This plate carries a rotary table's reducer on a laser machine's bed and passes on 17 N m of twist and 45 N m of tilt; 2,000 are needed a year. Measured from the table axis, the reducer covers x −62.5 to 57 and y −60 to 95, and has four M8 threads, 15 mm deep, on an 85 mm circle at 45°. On the axis a 36 mm washer hangs 5.9 mm below the reducer's underside, and its 14 mm screw head 10.3 mm. At least four M6 bed bolts must be reachable from above while the 300 mm platter is off, past a motor bracket (x below −62.5, y 26 to 84) and an end cover (x up to 100, y −27 to 80, with a flange over y −56 to 91 up to x 62). A lead clip needs an M4 thread in the +y edge at x −10, and everything stays within 150 mm of the axis.

The screw head hanging 10.3 mm below the reducer sets the thickness. At 12 mm it clears the bed by 1.7 mm, inside a 44 mm bore that leaves 4 mm round the washer. I mill the plate from half-inch 6061-T6 and anodise it black.

Four M8 screws enter from below. Their 8.2 mm counterbores sink the heads and leave 3.8 mm of plate under them, so a 16 mm screw has 12 mm of thread in the reducer.

The bed bolts get eight slots, 6.6 by 30 mm. The plate runs 180 mm in y, to y 115, which puts two slots at y 109, clear of the reducer. Two more at y −35 are also open from above, but for the end of one that lies under the end cover. The other four are covered. The farthest corner is 142 mm from the axis.

CAD program (build123d, mm):

```python
"""Base plate."""

import math
from build123d import *

BASE_T = 12
PITCH = {4: 0.7, 5: 0.8, 6: 1, 8: 1.25, 10: 1}  # M10 is the fine thread
TAP_DRILL = {4: 3.3, 5: 4.2, 6: 5, 8: 6.8, 10: 9}
CLEAR = {5: 5.5, 6: 6.6, 8: 9}
POINT = 140  # drill point
MOUTH = 0.3  # chamfer on a tapped hole
BASE_L, BASE_X, BASE_Y = 160, -3, 15  # side of the square before the tail is added, and its middle
BASE_TAIL = 20  # added on the far side, so that its two slots lie clear of the reducer's feet
BASE_R, BASE_EDGE = 2, 0.5
SLOT_L, SLOT_W, SLOT_IN, SLOT_AT = 30, 6.6, 6, 50  # M6 bed bolts: in from the edge, and from the square's middle
BASE_BORE = 44  # room for the spindle's washer
FOOT_PCD = 85
FOOT_SINK_D = 14
FOOT_SINK = 8.2
CLIP_X, CLIP_DEEP = -10, 9  # M4 for the lead clip in the far edge
FOOT_HOLES = [(sx * FOOT_PCD / 8**0.5, sy * FOOT_PCD / 8**0.5) for sx in (1, -1) for sy in (1, -1)]


def tan(degrees):
    return math.tan(math.radians(degrees))


def turned(*profile):
    """The solid of a half section (radius, z)."""
    with BuildPart() as solid:
        with BuildSketch(Plane.XZ):
            Polygon(*profile, align=None)
        revolve(axis=Axis.Z)
    return solid.part


def drilled_depth(d, deep):
    return deep + 3 * PITCH[d]


def tapped_hole(d, deep):
    """Cutter for a blind thread below z = 0, with its mouth and the drill's point."""
    core, floor = TAP_DRILL[d] / 2, -drilled_depth(d, deep)
    return turned((0, 0), (d / 2 + MOUTH, 0), (d / 2, -MOUTH), (d / 2, -deep), (core, -deep), (core, floor), (0, floor - core / tan(POINT / 2)))


BASE_W, BASE_MIDDLE, BASE_FAR = BASE_L + BASE_TAIL, (BASE_X, BASE_Y + BASE_TAIL / 2), BASE_Y + BASE_L / 2 + BASE_TAIL
SLOTS_ALONG_X = [(BASE_X + way * SLOT_AT, y) for way in (1, -1) for y in (BASE_FAR - BASE_W + SLOT_IN, BASE_FAR - SLOT_IN)]
SLOTS_ALONG_Y = [(BASE_X + side * (BASE_L / 2 - SLOT_IN), BASE_Y + way * SLOT_AT) for side in (1, -1) for way in (1, -1)]

with BuildPart() as base:
    with BuildSketch():
        with Locations(BASE_MIDDLE):
            RectangleRounded(BASE_L, BASE_W, BASE_R)
    extrude(amount=BASE_T)
    chamfer(base.edges().group_by(Axis.Z)[-1] + base.edges().group_by(Axis.Z)[0], BASE_EDGE)
    with BuildSketch():
        with Locations(*SLOTS_ALONG_X):
            SlotOverall(SLOT_L, SLOT_W)
        with Locations(*SLOTS_ALONG_Y):
            SlotOverall(SLOT_L, SLOT_W, rotation=90)
        Circle(BASE_BORE / 2)
    extrude(amount=BASE_T, mode=Mode.SUBTRACT)
    with Locations(-Plane.XY), Locations(*FOOT_HOLES):
        CounterBoreHole(CLEAR[8] / 2, FOOT_SINK_D / 2, FOOT_SINK)
    with Locations(Plane((CLIP_X, BASE_FAR, BASE_T / 2), z_dir=(0, 1, 0))):
        add(tapped_hole(4, CLIP_DEEP), mode=Mode.SUBTRACT)

result = base.part
```
